- One of two upright side plates that hold and guard a nose camera; 1,000 a year.
- Datum: camera pivot, mm. Forward and up are positive.
- Body plates: faces 19 above and 19 below the pivot, each 3 thick. Each has a slot 14.6 x 3.3 with round ends, centred 8 behind the pivot. The lower plate ends 18 forward of the pivot, the upper one 3. Nothing may stand out above or below their outer faces.
- A soft camera mount presses into a window 16 x 13 with 3 corners, centred 3.5 behind the pivot.
- A cross bar ties the pair together: M3 screw 24 forward, 11 down.
- The lens is 14 across. It reaches 23 forward at its rim and 23.4 at the middle of its glass, and tilts from level to 40° up.
- Knocks come from the front, in rough landings.
- The shop's dust extraction isn't safe for conductive dust.

Tabs do the holding: one at the top and one at the bottom, 12 mm long, so the cheek needs no brackets or screws to the body. They reach 2.8 mm into the 3 mm plates and stay below the surface. A router leaves round inside corners, so a 2.4 mm relief hole on each side of a tab lets the shoulders sit flat.

It is cut from 3 mm phenolic laminate, which fits the 3.3 mm slots and gives no conductive dust.

The front edge is the bumper. With the camera level it runs about 4.4 mm ahead of the lens at its axis, but only about 0.5 mm at the lens's top edge, and lower down a tusk reaches almost 39 mm forward of the pivot to meet the ground first. At 40° the lens's lower half is about flush with the edge and its top stands about 2 mm proud, so it is less well guarded there.

The window and the 3.2 mm bar hole take their places from the neighbours. One slot, 4 mm wide, lies between window and front edge.

The part in build123d (millimetres):

```python
"""Camera cheek. Drawn from the aircraft's origin, not from the camera pivot: the pivot is at x = -138, y = 26, forward is -x and up is +y. Reliefs beside the tabs let the shoulders seat."""

import math
from build123d import *

PLATE_T, ARM_T, FOOT_H = 3, 10, 7
POST_SHORT = 25
POST_LONG = POST_SHORT + PLATE_T + ARM_T
Z_ARM = FOOT_H
Z_TOP = Z_ARM + POST_LONG
M3_CLEAR = 3.2
TAB_Y = -130
TAB_L = 12
TAB_H = 2.8
RELIEF_D = 2.4
CHEEK_EDGE = [(-118, Z_ARM, 0), (-118, Z_TOP, 0), (-148, Z_TOP, 4), (-156, 42, 5), (-167, 24, 8), (-168, 18, 2), (-175, 16, 3), (-177, 8, 3), (-173, 4, 2), (-161, 8, 3), (-158, Z_ARM, 2)]
CHEEK_SLOT = ((-151, 38), (-158, 26), 4)
NOSE_BAR = (-162, 15)
CAMERA_Y = -138
CAMERA_Z = 26
GUIDE_R = 7  # the camera's second side screw runs in an arc of this radius behind the pivot; the window is centred half as far back
INSERT_SPIGOT = (16, 13, 3)


def outline(corners):
    """A face through corners (x, y, radius)."""
    points, edges, ends = [Vector(x, y) for x, y, _ in corners], [], []
    for before, at, after, (_, _, radius) in zip(points[-1:] + points, points, points[1:] + points, corners):
        a, b = (before - at).normalized(), (after - at).normalized()
        half = math.acos(a.dot(b)) / 2
        ends.append((at + a * radius / math.tan(half), at + b * radius / math.tan(half)))
        if radius:
            edges.append(Edge.make_three_point_arc(ends[-1][0], at + (a + b).normalized() * (radius / math.sin(half) - radius), ends[-1][1]))
    face = Face(Wire(edges + [Edge.make_line(p[1], q[0]) for p, q in zip(ends, ends[1:] + ends)]))
    return face if face.normal_at().Z > 0 else -face


with BuildPart() as cheek:
    with BuildSketch():
        add(outline(CHEEK_EDGE))
        with Locations((TAB_Y, (Z_ARM + Z_TOP) / 2)):
            RectangleRounded(TAB_L, POST_LONG + 2 * TAB_H, 0.5)
            with GridLocations(TAB_L + RELIEF_D, POST_LONG, 2, 2):
                Circle(RELIEF_D / 2, mode=Mode.SUBTRACT)
        a, b, width = CHEEK_SLOT
        SlotCenterPoint(((a[0] + b[0]) / 2, (a[1] + b[1]) / 2), a, width, mode=Mode.SUBTRACT)
        with Locations((CAMERA_Y + GUIDE_R / 2, CAMERA_Z)):
            RectangleRounded(*INSERT_SPIGOT, mode=Mode.SUBTRACT)
        with Locations(NOSE_BAR):
            Circle(M3_CLEAR / 2, mode=Mode.SUBTRACT)
    extrude(amount=PLATE_T / 2, both=True)

result = cheek.part
```
